A laser cutter's bed has two side members whose inner faces stand 1796 mm apart, each face 150 mm high. This member joins them, level with their tops, and carries the sheet table: comb-like supports run end-on to its top from both sides, with 20 mm between their ends, and each needs at least 25 mm of flat landing. Measured from mid-length, they press down with 1300 N at ±270 mm and 400 N at ±800 mm, and the top may sink by 0.5 mm at most. Hopper plates are welded to both upright sides, 20 to 65 mm below the top, and hot slag falls all round. Loose steel shields lie over the top between the supports and take the laser beam that passes the sheet. We need 400 a year.

The job is a straight beam with flat faces for welding, so I use rectangular tube in S235, 100 wide, 150 high and 6 thick, sawn square to 1796 mm. It is painted with the welded bed.

The height matches the side members, so the frame's top is flush. The width gives every support 28 mm of flat landing before the tube's rounded edge.

As a beam on two supports it sees 1300 x 628 + 400 x 98 = 856 000 N mm. With a section modulus of 112 000 mm³ that is 8 MPa, and the middle sinks by less than 0.2 mm. Strength doesn't set the section; the landings and the weld faces do.

There are no holes for screws, as everything that joins it is welded on or simply laid on top. But the tube needs a vent. Welding shuts both its ends against the side members, so without one hot air would blow through the last of the weld, and pressure would build up inside when the bed is stress-relieved. A 7 mm hole through the wall of its underside, 100 mm from one end, lets the air out, and no slag falls into it there. One saw cut at each end and that hole finish the piece.

The model, in CadQuery:

```python
"""Cross tube."""

import cadquery as cq

SKIN = 2
HALF = 1100
SIDE_TUBE = (200, 150, 8)
CROSS_TUBE = (100, 150, 6)
FRAME_X = HALF - SKIN
INNER_X = FRAME_X - SIDE_TUBE[0]


def box_tube(size, length):
    """Rectangular tube (EN 10219) about the origin."""
    w, h, wall = size
    bore = cq.Workplane("XY").box(length, w - 2 * wall, h - 2 * wall).edges("|X").fillet(wall)
    return cq.Workplane("XY").box(length, w, h).edges("|X").fillet(2 * wall).cut(bore)


size = CROSS_TUBE

# vent for welding and stress relief
vent = (
    cq.Workplane("XY", origin=(INNER_X - 100, 0, -size[1] / 2))
    .circle(7 / 2)
    .extrude(size[2])
)

result = box_tube(size, 2 * INNER_X).cut(vent)
```
